A spring-driven toggle closes the contacts of a large circuit breaker, and this pin is a joint in it: it passes through two outer plates and one middle plate, each 4.76 mm thick with an 8.00 mm ground bore, the outer faces being 14.72 mm apart. The plates swing on it under grease with about 2.5 kN of thrust when closed, and an estimated 8.5 kN in a short circuit. A roller 40 mm wide strikes the plates' rounded ends, 8 mm from the pin's axis, so nothing on the pin may stand out that far; it is fitted from one side on the bench, 4000 times a year.

The load is shared by two shear planes, so a 7.95 mm shank sees only 8500/(2 × 49.6) = 86 N/mm². Pressure in the middle plate's bore is higher: 8500/(7.95 × 4.76) = 225 N/mm², on a joint that swings. The pin is therefore turned from case-hardening steel, hardened and ground, with 0.05 mm of clearance in the bores.

An 11 mm head holds one end and a groove for a size 6 E-clip, 12 mm across, the other, so the pin goes in from one side and can come out again. Both stay inside the plates' 16 mm ends, and the roller meets the plates, never the pin.

Head and clip stand 15 mm apart, which leaves the stack 0.28 mm of play to swing freely. A round groove 0.5 mm deep under the head gives the grinding wheel somewhere to run out.

The part in OpenSCAD (millimetres):

```openscad
// Toggle pin.

$fn = 96;

RELIEF_R = 0.5;  // round groove where a ground shank meets its head
TOGGLE_GRIP = 15;
PIN = 8;
CLIP = [6, 0.7];  // shaft diameter in the groove, thickness of the E-clip

grip = TOGGLE_GRIP;
shank = PIN - 0.05;
head = 11;
head_height = 1.5;
end = grip / 2 + 2.5;
lead = 0.4;

// Half section (radius, z) of the pin, with chamfered ends.
module outline() {
    bottom = -grip / 2 - head_height;
    polygon(concat(
        [
            [0, bottom],
            [head / 2 - lead, bottom],
            [head / 2, bottom + lead],
            [head / 2, -grip / 2]
        ],
        // relief groove, from the head up to the shank
        [for (i = [0 : 48])
            let (a = 270 - i * 180 / 48)
            [shank / 2 + RELIEF_R * cos(a), RELIEF_R - grip / 2 + RELIEF_R * sin(a)]],
        [
            [shank / 2, end - lead],
            [shank / 2 - lead, end],
            [0, end]
        ]
    ));
}

// Half section of a groove for an E-clip DIN 6799 in a shaft along Z.
module groove(z) {
    translate([CLIP[0] / 2, z - 0.025])
        square([CLIP[0] / 2, CLIP[1] + 0.05]);
}

rotate_extrude()
    difference() {
        outline();
        groove(grip / 2);
    }
```
